Keep a plug-in arc chute in its switch housing, and let a hand pull it out without tools. Datum: shaft axis, y outward, z up, mm.

- Inside the chute, your part lies on the upper face of a steel plate. That plate is 1 thick, rises at 54° from y and has its back edge at radius 39.
- Chute walls: 22 apart, 1.5 thick. They can have slots 2.5 wide for you, 3 and 15.5 from that back edge. Nothing of yours may stand outside them.
- Housing: the roof over the contact room is at z = 27.5. Behind y = 3 it can have a groove up to 1 deep for you to catch in.
- A live terminal, 2.5 thick, stands on the chute's middle plane and reaches out to y = 12. Keep 4 from it.
- Moving blades, 7.5 thick overall, pass on the same plane, out to radius 26.

The place gets hot when the switch breaks current. Plan for 300,000 pieces a year.

The catch must flex and survive heat, so it is 0.6 mm hard 301 stainless, blanked along the grain and formed on a multi-slide.

A flat back lies on the plate. Its four tabs, 2.4 mm wide, end flush with the outside of the walls, so the slots hold it without a fastener. From the back, a fork runs toward the shaft, turns through 112° and rises to a hump on each prong. The humps stand about 0.8 mm above the roof line, in the groove. Their round shape lets them ride out when the chute is pulled.

The fork's gap is 12.5 mm. That leaves 5 mm to each face of the terminal and 2.5 mm to the blades, with prongs about 4.6 mm wide. Bend radii are 2.4 mm, four thicknesses, so the hard strip does not crack. The pull-out force is to be tested.

The part in FreeCAD (millimetres):

```python
"""Chute clip. A fork on the steel plate, whose two humps snap into the groove in the housing's roof.

The origin is the middle of the plate's back edge, on its upper face. Here y runs along the plate toward the shaft, and z stands square to the plate.
"""

import FreeCAD as App
import Part
from FreeCAD import Vector

FIT = 0.1
CHUTE_W = 25
CHEEK_T = 1.5
CHUTE_IN = CHUTE_W - 2 * CHEEK_T
PLATE_L = 18
TABS = (3, 15.5)
TAB_W = 2.4
CLIP_T = 0.6
CLIP_R = 2.4
CLIP_BACK = 6
CLIP_GAP = 12.5
CLIP_FORM = [17.8, (112, CLIP_R), 10.6, (-85, CLIP_R), 2]


def side_line(form, t, z):
    """The edges along a bent strip, at height z in its thickness. The first flat runs along y."""
    turned = App.Rotation()
    start = Vector(0, 0, z)
    last = Vector(0, form[0], z)
    edges = [Part.LineSegment(start, last).toShape()]
    for (angle, radius), flat in zip(form[1::2], form[2::2]):
        centre_z = t + radius if angle > 0 else -radius
        centre = last + turned.multVec(Vector(0, 0, centre_z - z))
        arm = last - centre
        middle = centre + App.Rotation(Vector(1, 0, 0), angle / 2).multVec(arm)
        bend = App.Rotation(Vector(1, 0, 0), angle)
        bend_end = centre + bend.multVec(arm)
        edges.append(Part.Arc(last, middle, bend_end).toShape())
        turned = bend * turned
        last = bend_end + turned.multVec(Vector(0, flat, 0))
        edges.append(Part.LineSegment(bend_end, last).toShape())
    return edges, start, last


def bent_strip(form, t, width):
    """It starts on z = 0 and runs along y."""
    lower, lower_start, lower_end = side_line(form, t, 0)
    upper, upper_start, upper_end = side_line(form, t, t)
    tip = Part.LineSegment(lower_end, upper_end).toShape()
    back = Part.LineSegment(upper_start, lower_start).toShape()
    outline = Part.Wire(lower + [tip] + upper[::-1] + [back])
    outline.translate(Vector(-width / 2, 0, 0))
    return Part.Face(outline).extrude(Vector(width, 0, 0))


strip = bent_strip(CLIP_FORM, CLIP_T, CHUTE_IN - 2 * FIT)
tabs = [
    Part.makeBox(CHUTE_W, TAB_W, CLIP_T, Vector(-CHUTE_W / 2, tab - TAB_W / 2, 0))
    for tab in TABS
]
clip = strip.multiFuse(tabs).removeSplitter()

gap = Part.makeBox(CLIP_GAP, 2 * PLATE_L, 2 * PLATE_L, Vector(-CLIP_GAP / 2, CLIP_BACK, 0))
corners = [e for e in gap.Edges if e.BoundBox.ZLength > PLATE_L]
gap = gap.makeFillet(CLIP_R, corners)
clip = clip.cut(gap).removeSplitter()

result = clip
Part.show(result)
```
